When a pool cleaner is lifted out, the water inside must run off through its end walls; while it pumps, the same openings must stay shut. Each wall has ten upright windows, 11.5 mm wide and 46 mm high at 18 mm pitch. They start about 121 mm above the floor inside; valves in the floor drain what stands below them. Take the windows' lower edge and the wall's centre line as datum. Three 4 mm pegs stand 52 mm up, at the centre and 60 mm to each side. A bar on the outer shell, from 59 to 61.4 mm up and over the middle 110 mm, ends 1.2 mm from the wall.

Screw bosses leave 193 mm of width, and the shell lies about 7 mm outside the wall. Suction is about 3 kPa with clean filters and 10 kPa with full ones. The part sits in chlorinated or salt water. Two per cleaner, 20,000 a year.

Suction should close the openings and the weight of water should open them, so one soft sheet hanging outside the wall covers all ten windows. EPDM stands chlorine, and a flat sheet needs only a steel-rule die.

The flap is 183.5 × 67 mm. It laps the windows by 5 mm at the sides and below, and stays clear of the screw bosses. Three 4 mm holes hang it on the pegs, and its top edge runs to 62 mm, just past the clamping bar. Below the bar it is free to swing.

It is 1.5 mm thick, so the bar pinches it by 0.3 mm. With full filters the rubber between two window bars bulges by about 0.01 × 11.5⁴ / (384 × 4 × 0.28) = 0.4 mm, so it isn't drawn through, yet it still bends easily under a little water. The corners have 3 mm radii.

The model, in FreeCAD:

```python
"""Drain flap, seen from outside: x from the wall's centre line, y up, z out from the wall.

The windows' lower edge lies at y = 100.
"""

import FreeCAD as App
import Part
from FreeCAD import Vector

DRAIN_X, DRAIN_Z, DRAIN_W = range(-81, 82, 18), (100, 146), 11.5
DRAIN_PEGS, DRAIN_PEG, DRAIN_PEG_Z = (-60, 0, 60), 4, 152
FLAP, FLAP_CORNER = 1.5, 3
DRAIN_FLAP = (DRAIN_X[0] - DRAIN_W / 2 - 5, DRAIN_X[-1] + DRAIN_W / 2 + 5, DRAIN_Z[0] - 5, DRAIN_PEG_Z + 10)


def oblong(x0, x1, y0, y1, height, r):
    box = Part.makeBox(x1 - x0, y1 - y0, height, Vector(x0, y0, 0))
    return box.makeFillet(r, [e for e in box.Edges if e.BoundBox.ZLength > height / 2])


flap = oblong(*DRAIN_FLAP, FLAP, FLAP_CORNER)
for x in DRAIN_PEGS:
    flap = flap.cut(Part.makeCylinder(DRAIN_PEG / 2, FLAP + 2, Vector(x, DRAIN_PEG_Z, -1)))

result = flap
Part.show(result)
```
